- The pump is evacuated and baked through this part, which must then be closed for good without letting air in. No valve stays behind.
- Datum: the floor of its socket in a stainless flange. The socket is 14.1 mm across and 8 mm deep, with a 10 mm opening in its floor.
- A soft cap, 13.5 mm inside and 23 mm deep, is pushed over the closed end and adds 4.5 mm to the length.
- The closed end may lie up to 65 mm from the datum.
- A 150 N sideways knock on the cap's tip must not open it.
- It sees ultra-high vacuum inside and 300 °C before closing.
- Make 1,000 a year.

Closing without a valve means squeezing the tube until its clean inner walls weld cold. Soft oxygen-free copper does that, gives off little gas and brazes well, so the part is a length of copper tube cut from stock.

It is 14 mm outside to suit the socket, with a 10 mm bore that matches the opening. The 2 mm wall gives the jaws enough metal. They draw the last 12 mm down to an edge 1 mm thick, and the final 4 mm is solid copper across the old bore.

The length is 51 mm, so 43 mm stands clear of the socket for the jaws. The cap covers the sharp edge, the whole taper and 11 mm of round tube to grip on.

A 150 N knock at the cap's tip acts 47.5 mm from the socket's mouth: 7,125 / 199 = 36 MPa. Soft copper yields at about 35 MPa, so the tube may take a slight bend at its root. It should not fold there: with the whole section yielding, that takes 291 × 35 / 47.5 = 214 N. The thin edge under the cap still needs a knock test.

The part in OpenSCAD (millimetres):

```openscad
// Pinch tube. As cold welded shut after the bake.

$fn = 96;

TUBE_D = 14;
TUBE_L = 51;
TUBE_WALL = 2;
PINCH_L = 12;
PINCH_EDGE = 1;
eps = 0.01;

knee = TUBE_L - PINCH_L - 2 * TUBE_WALL;

// Half the width between the pinched flats at height z.
function pinch_x(z) =
    PINCH_EDGE / 2 + (TUBE_L - z) * (TUBE_D - PINCH_EDGE) / 2 / PINCH_L;

// One diameter of a round piece.
module barrel(d, z0, z1) {
    translate([0, 0, z0])
        cylinder(d = d, h = z1 - z0);
}

// A profile in x and z, carried across the whole tube in y.
module across(points) {
    rotate([90, 0, 0])
        linear_extrude(2 * TUBE_D, center = true)
            polygon(points);
}

module outside() {
    z0 = -1;
    z1 = TUBE_L + eps;
    intersection() {
        barrel(TUBE_D, 0, TUBE_L);
        across([
            [-pinch_x(z0), z0], [pinch_x(z0), z0],
            [pinch_x(z1), z1], [-pinch_x(z1), z1]
        ]);
    }
}

module bore() {
    intersection() {
        barrel(TUBE_D - 2 * TUBE_WALL, -eps, TUBE_L);
        across([
            [-TUBE_D / 2, -1], [TUBE_D / 2, -1],
            [TUBE_D / 2, knee], [0, knee + PINCH_L], [-TUBE_D / 2, knee]
        ]);
    }
}

difference() {
    outside();
    bore();
}
```
